An operator must be able to lean a soldering iron by up to 30° to the left without moving the soldering point. This piece guides and holds it. Datum: quill axis x=0, quill's lower end z=0, seen from the front, in mm.
- It mounts on the front of a clamp, on two M4 threads at x=±7, z=4.5. That face ends at z=9; from there up to z=22 the clamp stands 7 mm further back.
- The soldering point is at x=38, z=−197.
- The iron's carrier bears on this piece's front and slides over it. It has a curved rib 11.96 wide and 2 high, on a radius of 220 about the soldering point, ±4° long between its end centres, with round ends.
- Two M6 bolts, at ±2.5° on that radius, clamp the carrier from behind.

It holds about 0.7 kg, and the iron's cylinder pushes with up to 25 N. Flux fumes and splashes. 300 a year.

The guide has to be an arc about the soldering point, so I mill a groove of 220 mm radius into 6 mm plate. It is 12 mm wide, which gives the rib 0.04 mm of play, and 2.5 mm deep, so the rib never touches its floor. The groove's end centres lie at −4° and 34°. The rib meets the ends at 0° and 30°, and they serve as stops.

A 6.6 mm slot along the groove's middle lets the two M6 bolts follow. Their heads pull on the 3.5 mm left behind the groove. The band is 28 mm wide, with 8 mm of bearing face on either side.

At the band's lower edge a small pad takes the two M4 screws. They are countersunk, because the carrier passes over them on its way. The countersinks cut into the lower bearing face, and leave 3.1 mm of its 8 at the left screw. Material is 6061, anodised against flux. The blank is cut from plate, then groove, slot and holes are milled in one set-up, so the slot stays central.

CAD program (CadQuery, mm):

```python
"""Arc plate. Its groove is centred on the lowered tip, so the soldering point stays put as the iron leans from 90 to 60 degrees; the groove's ends are the stops."""

import math

import cadquery as cq

CLEAR = {2.5: 2.9, 3: 3.4, 4: 4.5, 5: 5.5, 6: 6.6, 8: 9}
CLAMP_FRONT = -22
ARC_SCREWS = [(-7, 4.5), (7, 4.5)]
TIP = (38, -50, -177)
ARC_R, ARC_W, ARC_T, ARC_ENDS, ARC_BOLTS, TILT = 220, 28, 6, (-3, 33), (-2.5, 2.5), 30
TONGUE = (-4, 4)
TONGUE_W = 12
ARC_GROOVE = 2.5
SLIDE_STROKE = 20

ARC_FRONT = CLAMP_FRONT - ARC_T
GROOVE_ENDS, SLOT_ENDS = (TONGUE[0], TONGUE[1] + TILT), (ARC_BOLTS[0], ARC_BOLTS[1] + TILT)

front = cq.Workplane("XZ", origin=(0, ARC_FRONT, 0))


def arc_point(r, angle):
    """A point in x and z, its angle measured from upright about the lowered tip."""
    a = math.radians(90 + angle)
    return TIP[0] + r * math.cos(a), TIP[2] - SLIDE_STROKE + r * math.sin(a)


def arc_slot(angles, width, depth):
    """A round-ended arc, running aft from the plate's front."""
    start, end = angles
    middle = (start + end) / 2
    outer, inner = ARC_R + width / 2, ARC_R - width / 2
    return (
        front.moveTo(*arc_point(outer, start))
        .threePointArc(arc_point(outer, middle), arc_point(outer, end))
        .tangentArcPoint(arc_point(inner, end), relative=False)
        .threePointArc(arc_point(inner, middle), arc_point(inner, start))
        .tangentArcPoint(arc_point(outer, start), relative=False)
        .close()
        .extrude(-depth)
    )


tab = front.moveTo(0, 5.5).rect(32, 17).extrude(-ARC_T).edges("|Y").fillet(3)

plate = (
    arc_slot(ARC_ENDS, ARC_W, ARC_T)
    .union(tab)
    .cut(arc_slot(GROOVE_ENDS, TONGUE_W, ARC_GROOVE))
    .cut(arc_slot(SLOT_ENDS, CLEAR[6], ARC_T))
)

# Holes for ISO 10642 screws
plate = plate.copyWorkplane(front).pushPoints(ARC_SCREWS).cskHole(CLEAR[4], 2.24 * 4, 90)

result = plate
```
